Under each rotor of a drone is a round housing, 102 mm in diameter, open at the bottom. The part closes it and carries the motor's speed controller.

Datum: the rotor axis; y points toward the frame tube.
- Housing: four M3 threads on a radius of 46 mm, at 45° to the axes.
- Controller: 62 × 34 mm, 58 g, lies flat on the inside at the centre, with M3 threads at x = ±26 mm. It warms up and must shed heat. Its plug lies on the centre line, beyond y = 17 mm.
- Navigation light: 15 mm wide at the outer rim on −y, and 21 mm wide behind that, in to y = −39 mm. It is glued to the inside of this part, and must also be seen from below.
- Air should pass through the housing.
- Nothing may stand out past a 104 mm circle.

600 a year, in rain and dust.

A 58 g controller hardly loads this part; heat and access shape it. It is a flat disc of 102 mm, laser-cut from 1.5 mm 5052 sheet, tumbled and anodised. The controller lies directly on the metal, which spreads its heat to the air below. A plastic cover would insulate it.

Four 3.4 mm holes at 46 mm radius meet the housing, with 3.3 mm of metal left outside them. Two more at ±26 mm take the controller's screws from below, so controller and cover come off as one piece.

Four vents, 16 × 5 mm, sit at (±20, ±30). That is beyond the controller's edge at 17 mm and to either side of its plug, so neither blocks them. At the rim on −y a 15 mm wide notch, 5 mm deep, lets the light shine down. Behind the notch 7 mm of the light's depth still rests on the sheet, for the glue.

The model, in CadQuery:

```python
"""Mount cover."""

import cadquery as cq

CLEAR = {2: 2.4, 3: 3.4, 4: 4.5, 5: 5.5, 6: 6.6}  # clearance holes
MOTOR_D = 102
COVER_T = 1.5
COVER_SCREW_R = 46
LIGHT_W = 15
ESC_SCREWS = [(-26, 0), (26, 0)]

cover = (
    cq.Workplane("XY")
    .circle(MOTOR_D / 2)
    .extrude(COVER_T)
    .faces(">Z")
    .workplane(origin=(0, 0, COVER_T))
    .polarArray(COVER_SCREW_R, 45, 360, 4)
    .hole(CLEAR[3])
    .faces(">Z")
    .workplane(origin=(0, 0, COVER_T))
    .pushPoints(ESC_SCREWS)
    .hole(CLEAR[3])
    .faces(">Z")
    .workplane(origin=(0, 0, COVER_T))
    .pushPoints([(-20, -30), (20, -30), (-20, 30), (20, 30)])  # vents
    .slot2D(16, 5)
    .cutThruAll()
)

# the navigation light shines downward too
light = (
    cq.Workplane("XY", origin=(0, -MOTOR_D / 2, 0))
    .rect(LIGHT_W, 10)
    .extrude(COVER_T)
    .edges("|Z")
    .fillet(1)
)

result = cover.cut(light)
```
